This plate joins the columns, sample table and feet of a 70 kg benchtop ellipsometer. Coordinates start at the middle of its top, x right, y rearward.

- Two column shoes: M6 screws at x ±290 and ±340, y 52 and 229.
- The table's levelling base, 15 kg with its table and chuck: M6 screws at (-115, -155), (-115, 95) and (140, -30).
- Stage cable: 16 mm bushes at (315, 227) and (-112, 218); M4 clamps on top at (-65, 224) and underneath at y 212, x -55, 48, 151 and 254.
- Four swivel feet: M8 × 18 studs with 4 mm lock nuts.
- Earth lead: M4, rear edge, x 325, on a serrated washer that bites through the anodising. Wrist strap: 4 mm plug, right edge, y -160.

The bench allows 1050 × 620 mm, and the room is clean. We build 30 a year.

Shoes, table and feet have to share one flat, stiff plate. It is milled from 15 mm stretched 6061-T6 plate and anodised black. The faces stay as sold, so the work is in the outline and the holes.

At 810 × 500 mm the plate has room for the feet at x ±385, y ±230, outside all the shoe screws. Taken as a point load in the middle, the 15 kg table bends it by about 147 × 770³ / (48 × 69,000 × 500 × 15³ / 12) = 0.14 mm. A 10 mm plate would give 0.49 mm.

The M6 threads run through the full thickness. Each foot screws into an M8 thread and is locked from below; above it lies a recess 15 mm wide and 2.5 mm deep. The M4 earth thread and the strap's 4 mm hole lie in the edges. The strap's hole is 20 mm deep and must stay free of anodising to make contact; its countersunk mouth guides the plug.

The part in OpenSCAD (millimetres):

```openscad
// Base plate.

$fn = 96;
eps = 0.01;

SIDES = [-1, 1];
PITCH = 0.7;  // M4
WASHER_T = 0.8;  // M4

SPOT_Y = -30;
BASE_L = 810;
BASE_W = 500;
BASE_T = 15;
BASE_R = 20;
EDGE_BREAK = 0.5;
FEET = [for (i = SIDES, j = SIDES) [i * (BASE_L / 2 - BASE_R), j * (BASE_W / 2 - BASE_R)]];
FOOT_THREAD = 8;
FOOT_RECESS_D = 15;
FOOT_RECESS = 2.5;
WRIST_SOCKET = [BASE_L / 2, -160, -BASE_T / 2];
// takes the 4 mm plug of an earthing strap
WRIST_SOCKET_D = 4;
WRIST_SOCKET_MOUTH = 9;
WRIST_SOCKET_DEEP = 20;
COLUMN_X = 315;
COLUMN_Y = 171;
SHOES = [for (side = SIDES) [side * COLUMN_X, COLUMN_Y]];
SOLE_THREAD = 6;
SOLE_SCREWS = [for (x = [-25, 25], y = [-119, 58]) [x, y]];
LEVEL = [0, SPOT_Y];
GROUND_THREAD = 6;
GROUND_SCREWS = [[-115, -125], [-115, 125], [140, 0]];
EARTH_THREAD = 4;
EARTH_LENGTH = 10;
LOCK_WASHER_T = 0.9;
BASE_BOND = [325, BASE_W / 2, -BASE_T / 2];
EARTH_GRIP = LOCK_WASHER_T + WASHER_T;
CLAMP_T = 1.2;
CLAMP_THREAD = 4;
CLAMP_LENGTH = 8;
CLAMP_GRIP = 2 * CLAMP_T;
TOP_CLAMP = [-65, 224];
BOTTOM_CLAMPS = [for (x = [-55, 48, 151, 254]) [x, 212]];

BUSH_HOLE = 16;
SOLE_PORT = [0, 56];  // the stage harness runs under the base and rises through the right shoe
BASE_PORTS = [[-112, 218], SHOES[1] + SOLE_PORT];


// From the head's seat to the end of a blind thread: past the screw's tip by a pitch and a half, rounded up to the next half millimetre.
function thread_depth(length) = length + ceil(3 * PITCH) / 2;

// A blind tapped hole down from z = 0, with the drill's run-out.
// grip: from the head's seat to the start of the female thread
module tap(d, length, grip) {
    end = thread_depth(length) - grip;
    translate([0, 0, -end])
        cylinder(h = end + eps, d = d);
    translate([0, 0, -end - 2 * PITCH])
        cylinder(h = end + 2 * PITCH, d = d - PITCH);
}

// Holes through the plate.
module through(d, places) {
    for (place = places)
        translate([place.x, place.y, -BASE_T - eps])
            cylinder(h = BASE_T + 2 * eps, d = d);
}

// The plate with its upright edges rounded and its top edge chamfered.
module blank() {
    hull()
        for (foot = FEET)
            translate([foot.x, foot.y, -BASE_T]) {
                cylinder(h = BASE_T - EDGE_BREAK, r = BASE_R);
                cylinder(h = BASE_T, r = BASE_R - EDGE_BREAK);
            }
}

module wrist_socket() {
    translate([0, 0, -eps]) {
        cylinder(h = WRIST_SOCKET_DEEP + eps, d = WRIST_SOCKET_D);
        cylinder(h = WRIST_SOCKET_MOUTH / 2 + eps, r1 = WRIST_SOCKET_MOUTH / 2 + eps, r2 = 0);
    }
}

difference() {
    blank();

    through(FOOT_THREAD, FEET);
    for (foot = FEET)
        translate([foot.x, foot.y, -FOOT_RECESS])
            cylinder(h = FOOT_RECESS + eps, d = FOOT_RECESS_D);

    translate(WRIST_SOCKET)
        rotate([0, -90, 0])
            wrist_socket();

    through(SOLE_THREAD, [for (shoe = SHOES, screw = SOLE_SCREWS) shoe + screw]);
    through(GROUND_THREAD, [for (screw = GROUND_SCREWS) LEVEL + screw]);

    translate(TOP_CLAMP)
        tap(CLAMP_THREAD, CLAMP_LENGTH, CLAMP_GRIP);
    for (clamp = BOTTOM_CLAMPS)
        translate([clamp.x, clamp.y, -BASE_T])
            rotate([180, 0, 0])
                tap(CLAMP_THREAD, CLAMP_LENGTH, CLAMP_GRIP);
    translate(BASE_BOND)
        rotate([-90, 0, 0])
            tap(EARTH_THREAD, EARTH_LENGTH, EARTH_GRIP);

    through(BUSH_HOLE, BASE_PORTS);
}
```
